**Job:** hold the pivot pin of a sprung bridge on the deck of a rail-hung mine robot.

**Interfaces,** from a point on the deck's top, midway under the rail:
- The pin is 6.35 mm thick, lies across the rail, and sits 12.9 mm above the deck.
- The bridge on the pin is nominally 74.7 mm wide. Its two plates are used as rolled, and each may be 0.4 mm thicker. They reach 7 mm below the pin's axis.
- Two M4 screws go down through the deck, 52 mm either side of the middle.
- The rail's underside is 21.5 mm above the deck.
- Wheel posts stand 13 mm behind the pin, and a switch's nut, in the middle, 11.3 mm behind it, so stay short of them.
- On one side, a tag reader's holder stands on the deck, 58.15 mm from the middle.

**Loads:** the pin pulls up with 210 N in the overload test, and pushes along the rail with 150 N when the drive leans on its end stops.

**Surroundings:** wet coal dust and firedamp; light alloy is not allowed.

**Quantity:** 120 a year.

Two ears on one foot, milled from flat S235 bar, keep both pin bores in one piece, so they can be reamed in line. Zinc plating follows.

The gap between the ears is 75.7 mm. With both plates at their thickest the bridge is 75.5 mm wide and still turns; at nominal size it floats 0.5 mm each way.

The foot is 116 × 18 × 5 mm. It is that wide because the screws at ±52 mm must clear the ears, which end at ±43.9 mm. Its half-length of 9 mm stays clear of the posts and the nut. Its ends, at ±58 mm, leave only 0.15 mm to the reader's holder, so the 116 mm may come out shorter but not longer. Its thickness leaves 0.9 mm under the bridge's plates.

The ears are 6 mm thick and rise 6 mm above the pin's axis, which keeps their tops 2.6 mm below the level of the rail's underside. The 6.4 mm bores give the pin 0.05 mm to turn in.

Pushed along the rail, the fork tips with 150 × 12.9 = 1.9 N m about the foot's edge, 9 mm away. With the upward pull that is about 210 N for each screw, or 24 MPa.

CAD program (CadQuery, mm):

```python
"""Pivot fork. Stands on the deck, z = 0."""

import cadquery as cq

SHEET = 1.52
CLEAR = {2: 2.4, 3: 3.4, 4: 4.5, 5: 5.5, 6: 6.6, 10: 11}  # ISO 273 clearance holes
BODY_H = 170
DECK_TOP = BODY_H - SHEET
BAY_Y = 136
BAY_SCREWS = [(x, y) for y in (-24, 24) for x in (-52, 52)]
RAIL_Z = 190
WHEEL_D = 80
TYRE_SQUEEZE = 0.4  # under the clamp spring's load
AXLE_Z = RAIL_Z - WHEEL_D / 2 + TYRE_SQUEEZE
PIVOT_Y = -160
PIVOT_Z = 31
PIVOT_D = 6.4
CHEEK_X = 31
CHEEK_T = 6.35
CHEEK_ROOM = CHEEK_T + 0.4  # the bridge's plates stay as rolled: the fork leaves room for thick ones
FORK_W, FORK_L, FORK_FOOT, FORK_GAP, FORK_EAR, PIVOT_R = 116, 18, 5, 2 * (CHEEK_X + CHEEK_ROOM) + 0.2, 6, 6

BAY_DECK_SCREWS = [(x, end * BAY_Y + y) for end in (-1, 1) for x, y in BAY_SCREWS]
FORK_SCREWS = [(x, y) for x, y in BAY_DECK_SCREWS if y == PIVOT_Y]  # these two also hold a battery bay under the deck

pin_z = AXLE_Z + PIVOT_Z - DECK_TOP
ears = (
    cq.Workplane("XY")
    .pushPoints([(side * (FORK_GAP + FORK_EAR) / 2, 0) for side in (-1, 1)])
    .box(FORK_EAR, FORK_L, pin_z + PIVOT_R, centered=(True, True, False))
)
pivot = cq.Workplane("YZ", origin=(0, 0, pin_z)).circle(PIVOT_D / 2).extrude(FORK_W / 2, both=True)
fork = (
    cq.Workplane("XY")
    .rect(FORK_W, FORK_L)
    .extrude(FORK_FOOT)
    .edges("|Z")
    .fillet(3)
    .faces("<Z")
    .workplane(origin=(0, 0, 0))
    .pushPoints([(x, 0) for x, _ in FORK_SCREWS])
    .hole(CLEAR[4])
    .union(ears)
    .cut(pivot)
)

result = fork
```
